A robot vacuum carries its battery in a well that opens downward. The pack lies on the well's cover and must not rattle when the robot crosses sills.

Datum: the middle of the pack, seen from above.
- Pack: 134 x 37 mm, 200 g. Its top is two rounded crests, 9 mm to either side of the long centre line.
- The well's flat roof is 2.2 mm above the crests.
- Bosses 4.6 mm across hang 1 mm below the roof at (±61, -8.25) and (±42, 15.75).
- A plug opening in the roof begins 18 mm from the centre line, on the side of the second pair of bosses.
- The pack is changed from below, perhaps twice in the product's life.
- 30,000 a year.

The part has to fill a 2.2 mm gap with light pressure and take up the pack's tolerance. Soft foam 3 mm thick does that: it is squeezed by 0.8 mm, about a quarter of its thickness, so it still presses if the pack is a few tenths thin.

The pad is 100 x 26 mm. At 13 mm from the centre line, its edge passes both crests by 4 mm, so neither cell row is loose. The same edge stays 0.45 mm clear of the nearer bosses, and 5 mm clear of the plug opening. Its ends stop well short of the outer bosses.

It is die cut from self-adhesive sheet and stuck to the roof, so it stays in the well when the pack is taken out. The corners have a 3 mm radius, which leaves no sharp tip to peel.

The model, in CadQuery:

```python
"""Battery pad."""

import cadquery as cq

FOAM = 3
PACK_PAD = (50, 13)

result = (
    cq.Workplane("XY")
    .rect(2 * PACK_PAD[0], 2 * PACK_PAD[1])
    .extrude(FOAM)
    .edges("|Z")
    .fillet(3)
)
```
